Design the fork that carries a drone's camera ball between a roll motor behind it and a tilt motor at one side.

Origin: ball centre; x forward, y to the tilt motor, z up, mm.
- Ball: 116 diameter, flats at y ±52, about 0.3 kg; 3 g landings.
- Roll motor: 33 diameter, its face at x -90, four M2.5 on radius 9.5 at 45°.
- Tilt motor: same pattern, its face at y 53.
- Opposite side, inner face y -53: 8 mm axle with three M2.5 on radius 7, and an M2.5 tilt-stop screw 17 above centre.
- Plastic covers: M2 at x -55.5 and 13.5 on both sides; M2 at z ±10.5 on the back.
- A 2.5 mm wire bundle runs from the roll shaft's centre to the tilt shaft's centre and must not be pinched.
- Screws only from outside; no room for nuts.
- One per drone, 150 yearly.

The ball pulls with 9 N at 3 g, 90 mm from the back. That bends the 22 mm high arms with under 2 MPa and twists the slotted back strip with under 10 MPa, so strength doesn't choose the section. The threads do: with no room for nuts, M2 and M2.5 must hold in the sheet, and 3 mm gives at least six turns.

I laser-cut the blank from 5052, which bends without cracking at a 4 mm inner radius, and fold it with four 45 degree bends. They also lead the wires round the corners more gently than two square ones would.

The strip widens to 43 mm discs at the sides, enough for the motor's screws and the stop screw, and to 29 mm at the back. Each hub has a 9 mm centre hole. The wires lie in 4 mm slots, one from the back's centre to past the first bend and one along the motor's arm, so the covers can close over them.

The model, in CadQuery:

```python
"""Yoke. Sheet with four bends of 45 degrees."""

import math
import cadquery as cq

CLEAR = {2: 2.4, 2.2: 2.6, 2.5: 2.9, 2.9: 3.3, 3: 3.4, 5: 5.5}
SMALL = dict(base_d=33, base_h=8, bell_d=33, h=23, bore=6.5, bearing=(8, 12, 3.5), screw=2.5, screw_r=9.5)  # roll and tilt
BALL_X = 21
CRANK_WEB_X = -46
YOKE_H, YOKE_IN, YOKE_T, YOKE_BEND_R, YOKE_HUB_D, YOKE_KNEE, YOKE_BACK_Y = 22, 53, 3, 4, 43, -64, 27
YOKE_BORE, YOKE_SLOT_W, YOKE_SLOT_PAST, YOKE_SLOT_X = 9, 4, 7, -48  # the harness lies in two slots: from the middle to past the first bend, and along the far arm
STOP_R = 17
YOKE_X = CRANK_WEB_X - SMALL["h"] - BALL_X
COVER_SCREW_X = (-55.5, 13.5)
TAIL_D = 29
TAIL_SCREW_Z = 10.5
STUB_SCREW_R = 7


def outline(depth):
    """Block within the sheet's inner face, grown outwards by depth."""
    mitre = depth * math.tan(math.radians(22.5))
    half = [(YOKE_X - depth, YOKE_BACK_Y + mitre), (YOKE_KNEE - mitre, YOKE_IN + depth), (0, YOKE_IN + depth)]
    return (
        cq.Workplane("XY", origin=(0, 0, -YOKE_H / 2))
        .polyline(half + [(x, -y) for x, y in half[::-1]])
        .close()
        .extrude(YOKE_H)
        .edges("|Z and (not >X)")
        .fillet(YOKE_BEND_R + depth)
    )


YOKE_OUT = YOKE_IN + YOKE_T
YOKE_BACK = cq.Workplane("YZ", origin=(YOKE_X - YOKE_T, 0, 0))
FAR_HUB = cq.Workplane("XZ", origin=(0, YOKE_OUT, 0))
NEAR_HUB = cq.Workplane("XZ", origin=(0, -YOKE_IN, 0))
COVER_SCREWS = [(x, 0) for x in COVER_SCREW_X]
TAIL_SCREWS = [(0, s * TAIL_SCREW_Z) for s in (-1, 1)]

yoke = (
    outline(YOKE_T)
    .cut(outline(0))
    .union(FAR_HUB.circle(YOKE_HUB_D / 2).extrude(YOKE_T))
    .union(NEAR_HUB.circle(YOKE_HUB_D / 2).extrude(YOKE_T))
    .union(YOKE_BACK.circle(TAIL_D / 2).extrude(YOKE_T))
)

# the harness's slots
back_slot = cq.Workplane("XY", origin=(YOKE_X, 0, 0)).box(
    4 * YOKE_T, YOKE_BACK_Y + 2, YOKE_SLOT_W, centered=(True, False, True)
)
bend_slot = (
    cq.Workplane("XY")
    .box(2 * YOKE_SLOT_PAST, 4 * YOKE_T, YOKE_SLOT_W)
    .rotate((0, 0, 0), (0, 0, 1), 45)
    .translate((YOKE_X, YOKE_BACK_Y, 0))
)
arm_slot = cq.Workplane("XY", origin=(YOKE_SLOT_X, YOKE_IN, 0)).box(
    -YOKE_SLOT_X, 4 * YOKE_T, YOKE_SLOT_W, centered=(False, True, True)
)
yoke = yoke.cut(back_slot.union(bend_slot)).cut(arm_slot)

# back
yoke = (
    yoke.copyWorkplane(YOKE_BACK)
    .circle(YOKE_BORE / 2)
    .cutBlind(YOKE_T)
    .copyWorkplane(YOKE_BACK)
    .polarArray(SMALL["screw_r"], 45, 360, 4)
    .circle(CLEAR[2.5] / 2)
    .cutBlind(YOKE_T)
    .copyWorkplane(YOKE_BACK)
    .pushPoints(TAIL_SCREWS)
    .circle(2 / 2)
    .cutBlind(YOKE_T)
)

# both arms
yoke = (
    yoke.copyWorkplane(FAR_HUB)
    .circle(YOKE_BORE / 2)
    .cutBlind(2 * YOKE_OUT)
    .copyWorkplane(FAR_HUB)
    .pushPoints(COVER_SCREWS)
    .circle(2 / 2)
    .cutBlind(2 * YOKE_OUT)
)

# far arm
yoke = (
    yoke.copyWorkplane(FAR_HUB)
    .polarArray(SMALL["screw_r"], 45, 360, 4)
    .circle(CLEAR[2.5] / 2)
    .cutBlind(YOKE_T)
)

# near arm
yoke = (
    yoke.copyWorkplane(NEAR_HUB)
    .polarArray(STUB_SCREW_R, 180, 360, 3)
    .circle(2.5 / 2)
    .cutBlind(YOKE_T)
    .copyWorkplane(NEAR_HUB)
    .pushPoints([(0, STOP_R)])
    .circle(2.5 / 2)
    .cutBlind(YOKE_T)
)

result = yoke
```
